Before a run, an eight-channel dispenser primes its tubes. This vessel catches that liquid at the left end of the moving plate stage, and lifts off by hand.

- Datum: midway between two upright pins, on the face from which they rise; x forward, y outward from the plate.
- Pins: 4 mm thick, at x = ±46. On each, an O-ring, 4.5 mm outside and centred 3.4 mm up, holds the vessel.
- The stage and its plate guide end at y = 4.5, from the datum down to 8 mm below it.
- Eight nozzles drip in at y = 12.5, between x = -35 and 33.
- One priming gives 8.5 mL (1.33 mm² x 800 mm x 8 tubes). Hold two with the outlet plugged.
- A hose of 6 mm bore may drain it.
- A fixed lug passes 16 mm below the datum; the housing comes to x = -57.5.
- Water, 70% ethanol, autoclaving at 121 °C.
- 300 a year.

Polypropylene stands both ethanol and 121 °C, and at 300 a year it is milled from solid instead of moulded.

The trough is 96 x 17.8 mm inside and 15 mm deep, which gives about 25 mL, or nearly three primings. Its floor lies 14 mm below the datum, outside face, so it clears the lug by 2 mm. Walls and floor are 2 mm thick, and 3.5 mm inside corners let a 6 mm cutter run round.

Two ears, 3 mm thick, reach over the pins. Their 4.2 mm holes drop freely over the 4 mm pins but squeeze the 4.5 mm O-rings, which gives the snap. The trough hangs outside the pins and would tip; its inner wall, 0.2 mm from the stage's end, leans there and stops it.

The hose spigot points forward, because the housing leaves only 7.5 mm behind the vessel. It is 7 mm thick, to stretch a 6 mm hose, with a 4 mm bore. That bore cuts 0.2 mm below the floor's level, so the vessel empties.

CAD program (build123d, mm):

```python
"""Waste vessel. The origin lies 70.5 mm inward of the brief's datum and 8 mm below it; x points forward, z up, and y inward, against the brief's y."""

from build123d import *

STAGE_T = 2
GUIDE_H = 6
STAGE_HALF = (50, 75)
WASTE_PINS = [(-46, -70.5), (46, -70.5)]
WASTE_Y, WASTE_Z, WASTE_WALL, WASTE_EYE, DRAIN_D = (-97, -75.2), (-6, 11), 2, 4.2, 4
CUT = Mode.SUBTRACT
UP, DOWN = (Align.CENTER, Align.CENTER, Align.MIN), (Align.CENTER, Align.CENTER, Align.MAX)
WAY = {"+X": (1, 0, 0), "-X": (-1, 0, 0), "+Y": (0, 1, 0), "-Y": (0, -1, 0), "+Z": (0, 0, 1), "-Z": (0, 0, -1)}


def on(face, level, points=((0, 0),)):
    """Places on a face that looks that way; points give the other two coordinates in x, y, z order."""
    k = "XYZ".index(face[1])
    return [Plane((*p[:k], level, *p[k:]), (0, 1, 0) if k == 0 else (1, 0, 0), WAY[face]).location for p in points]


def at(face, level, point=(0, 0)):
    return on(face, level, [point])[0]


def span(a0, a1, b0, b1, r=0, mode=Mode.ADD):
    """A rectangle between limits, in the open sketch."""
    with Locations(((a0 + a1) / 2, (b0 + b1) / 2)):
        if r:
            RectangleRounded(abs(a1 - a0), abs(b1 - b0), r, mode=mode)
        else:
            Rectangle(abs(a1 - a0), abs(b1 - b0), mode=mode)


def holes(places, d, depth):
    with Locations(*places):
        Cylinder(d / 2, depth, align=DOWN, mode=CUT)


half, middle, drain = STAGE_HALF[0], sum(WASTE_Y) / 2, WASTE_Z[0] + WASTE_WALL + DRAIN_D / 2 - 0.2
with BuildPart() as p:
    with BuildSketch(Plane.XY.offset(WASTE_Z[1])) as s:  # ears that drop over the stage's pins
        span(-half, half, *WASTE_Y)
        for x, y in WASTE_PINS:
            span(x - 4, x + 4, WASTE_Y[1], y + 4)
        fillet(s.vertices(), 3.5)
    extrude(amount=WASTE_Z[0] - WASTE_Z[1])
    with BuildSketch(Plane.YZ):
        span(WASTE_Y[1], 0, WASTE_Z[0], STAGE_T + GUIDE_H)
    extrude(amount=half, both=True, mode=CUT)
    with BuildSketch(Plane.XY.offset(WASTE_Z[0] + WASTE_WALL)):
        span(WASTE_WALL - half, half - WASTE_WALL, WASTE_Y[0] + WASTE_WALL, WASTE_Y[1] - WASTE_WALL, 3.5)
    extrude(amount=20, mode=CUT)
    with Locations(at("+X", half, (middle, drain))):  # spigot for a hose of 6 mm bore
        Cylinder(3.5, 10, align=UP)
    holes(on("+X", half + 10, [(middle, drain)]), DRAIN_D, 13)
    holes(on("+Z", WASTE_Z[1], WASTE_PINS), WASTE_EYE, 5)

result = p.part
```
